- Clear window that keeps dust and fingers off a small camera's lens.
- It drops into a round holder: recess Ø14.1 mm, 1.0 mm deep, with a flat ledge from Ø7.8 mm outward. Heights count from this ledge.
- The lens, Ø6 mm, ends 0.6 mm below the ledge, on the same axis.
- The picture must stay in focus, so the window may not act as a lens itself.
- A gentle outward curve is wanted for looks; the crown may stand up to 0.5 mm past the holder's rim.
- A knock can press on its middle with 8 N. Dry use at 0 to 40 °C.
- 200,000 a year.

A curved window bends the light like a lens unless its thickness stays even. So I dome both faces to the same radius, about 82 mm, and keep 1.08 mm between them all over the clear middle. The window then has practically no power.

Acrylic is clear, and its faces, moulded between a polished cavity and core, need no finishing. The gate is at the edge, out of view, and has to be cut off. Only 0.05 mm is free beside the disc, so on a plain round edge a longer stub could keep the window out of its holder. So the edge has a flat at the gate, 0.3 mm deep and about 4 mm long. The gate is at most 2 mm wide and its stub is cut to 0.2 mm at most, which keeps it inside the disc's circle. The land is still 0.7 mm wide there.

The disc is Ø14 mm, 0.05 mm clear all round. A flat land 1 mm wide at the rim lies on the ledge, so the window sits square and the glue stays outside the picture. The edge is 1 mm high and ends flush with the holder; the crown stands 0.3 mm proud.

For 8 N on a 2 mm spot, (3F / 2πt²)(1 + 1.35 ln 6) gives about 11 MPa, which acrylic bears.

CAD program (build123d, mm):

```python
"""Lens window. Both faces are domed alike, so that it has no power; a flat land at the rim lies on the holder's ledge."""

from build123d import *

WINDOW_R = 7
WINDOW_T, WINDOW_DOME, WINDOW_LAND = 1, 0.3, 1
GATE_FLAT = 0.3  # depth of the flat at the gate; the stub is cut to 0.2 at most

clear = WINDOW_R - WINDOW_LAND
hollow, crown = WINDOW_DOME * (clear / WINDOW_R) ** 2, WINDOW_T + WINDOW_DOME
with BuildPart() as window:
    with BuildSketch(Plane.XZ):
        with BuildLine():
            Line((0, crown), (0, hollow))
            TangentArc((0, hollow), (clear, 0), tangent=(1, 0))
            Polyline((clear, 0), (WINDOW_R, 0), (WINDOW_R, WINDOW_T))
            TangentArc((0, crown), (WINDOW_R, WINDOW_T), tangent=(1, 0))
        make_face()
    revolve(axis=Axis.Z)
    # the flat keeps the gate's stub inside the disc's circle
    split(bisect_by=Plane.XZ.offset(WINDOW_R - GATE_FLAT), keep=Keep.BOTTOM)

result = window.part
```
